- Keeps a copper contact leaf pressed on the nose of a fuse carrier for twenty years, though the copper slowly relaxes.
- Datum: an M10 bolt that clamps the leaf between a steel hood's back and a bracket's tab. The tab ends 14 mm above the bolt.
- Leaf: 30 mm wide and 1.2 mm thick. With the carrier shut, it runs straight up to 17 mm above the bolt, leans 18° away from the hood's back, and after another 82 mm bends into the catch for the nose.
- Motion: shutting the carrier pushes the leaf about 6 mm toward the hood's back at the nose, and about 5 mm a little below it.
- Force wanted from this part: about 15 N.
- The hood is 48 mm wide inside.
- Outdoors, -30 to +40 °C; 20,000 a year.

Copper carries the current but loses its spring, so a strip of hard stainless stands behind it and supplies lasting force.

- **Thickness:** 1 mm, 30 mm wide like the leaf. The free arm is about 77 mm, so the rate is 3 x 193,000 x 2.5 / 77³ = 3.2 N/mm. The 5 mm of travel at its tip gives 16 N.
- **Stress:** 16 N x 77 mm / 5 mm³ = 250 MPa, far below the yield of hard 301, so it keeps its set.
- **Shape:** it follows the leaf's 18° bend and stops 4 mm short of the catch. It therefore bears on straight copper and leaves the catch's own shape alone.
- **Fixing:** an 11 mm hole puts it on the bolt that already clamps the leaf, so it needs no fastener of its own.

The part is drawn as pressed, with the carrier shut. It is stamped from hard strip and overbent by 3.7°, from the drawn 17.6° to 21.3° when free, which puts its free tip 5 mm farther from the hood's back and so supplies the 16 N. Made to the drawn angle, it would not press at all with the carrier shut. The bend's inside radius of 7 mm is wide enough for strip this hard. Stainless needs no coating outdoors.

The part in FreeCAD (millimetres):

```python
"""Upper backing spring, drawn as pressed, with the carrier shut.

The origin is the whole cutout's, not the bolt: the bolt's axis passes through HOOD_AT,
and runs along X but for a tilt of HOOD_TILT degrees about Y.
"""

from math import cos, radians, sin, tan
import FreeCAD as App
import Part
from FreeCAD import Vector

HOLE_M10 = 11
TAB_END = 14
HOOD_AT = (-150, 0, 106)
HOOD_TILT = 2
HOOD_T = 2
LEAF_W = 30
LEAF_T = 1.2
BACKING_T = 1
BACKING_R = 5
CATCH_SLOPE, CATCH_L = 65, 5  # flank of the upper leaf
TRUNNION_AT = (186, 0, 138)
TOGGLE_L = 37.5
TOGGLE_TILT = 24.5
TUBE_TILT = 19.5
COLLAR_PITCH = 235
KNEE_AT, LATCH_AT, LATCH_TILT = (0, -46), (-11, -61), 10
TONGUE_T = 3
TONGUE_R = 3
NOSE_AT = (-21, -25.5)
NOSE_R = TONGUE_R + TONGUE_T


def place(x, y, z, tilt=0):
    """A frame at a point, tilted about Y."""
    return App.Placement(Vector(x, y, z), App.Rotation(Vector(0, 1, 0), tilt))


HOOD = place(*HOOD_AT, HOOD_TILT)
TOGGLE = place(*TRUNNION_AT, TOGGLE_TILT)
KNEE = TOGGLE * place(-TOGGLE_L, 0, 0, TUBE_TILT - TOGGLE_TILT)
LOWER = KNEE * place(0, 0, -KNEE_AT[1])
UPPER = LOWER * place(-COLLAR_PITCH, 0, 0)
LATCH = UPPER * place(LATCH_AT[0], 0, LATCH_AT[1], LATCH_TILT - TUBE_TILT)


def at(frame, x=0, z=0, y=0):
    return frame.multVec(Vector(x, y, z))


def polar(start, length, angle):
    return start[0] + length * cos(radians(angle)), start[1] + length * sin(radians(angle))


def strip(points, radius, t, shift=0):
    """The edge view of a strip bent once to the right, from a line and its bend radius; shift moves it to the line's left."""
    start, corner, end = points
    u = (corner - start).normalize()
    v = (end - corner).normalize()
    left_u, left_v = Vector(-u.z, 0, u.x), Vector(-v.z, 0, v.x)
    middle = (left_u + left_v).normalize()
    setback = radius * tan(u.getAngle(v) / 2)
    bend_start, bend_end = corner - u * setback, corner + v * setback
    centre = bend_start - left_u * radius

    def side(d):
        return (start + left_u * d, bend_start + left_u * d, centre + middle * (radius + d),
                bend_end + left_v * d, end + left_v * d)

    left, right = side(shift + t / 2), side(shift - t / 2)
    return Part.Face(Part.Wire([
        Part.LineSegment(left[0], left[1]).toShape(),
        Part.Arc(left[1], left[2], left[3]).toShape(),
        Part.LineSegment(left[3], left[4]).toShape(),
        Part.LineSegment(left[4], right[4]).toShape(),
        Part.LineSegment(right[4], right[3]).toShape(),
        Part.Arc(right[3], right[2], right[1]).toShape(),
        Part.LineSegment(right[1], right[0]).toShape(),
        Part.LineSegment(right[0], left[0]).toShape(),
    ]))


def round_ends(part, t, radius):
    """Rounds the four corners of a strip."""
    # only the corner edges are as long as the strip is thick
    return part.makeFillet(radius, [e for e in part.Edges if abs(e.Length - t) < 1e-5])


TAB_X = HOOD_T + BACKING_T + LEAF_T  # hood, backing spring and leaf are stacked on the bracket's tab

TOUCH = polar(NOSE_AT, NOSE_R + LEAF_T / 2, CATCH_SLOPE + 90)
NOTCH = polar(TOUCH, -CATCH_L, CATCH_SLOPE)
BACKED_BEND = BACKING_R + BACKING_T + LEAF_T / 2

root, knee = at(HOOD, TAB_X - LEAF_T / 2, TAB_END + 3), at(LATCH, *NOTCH)
line = [at(HOOD, TAB_X - LEAF_T / 2, -TAB_END), root, root + (knee - root) * 0.95]
profile = strip(line, BACKED_BEND, BACKING_T, (LEAF_T + BACKING_T) / 2)
part = profile.translated(Vector(0, -LEAF_W / 2, 0)).extrude(Vector(0, LEAF_W, 0))
part = round_ends(part, BACKING_T, 3)
part = part.cut(Part.makeCylinder(HOLE_M10 / 2, TAB_X, at(HOOD), HOOD.Rotation.multVec(Vector(1, 0, 0))))

result = part
Part.show(result)
```
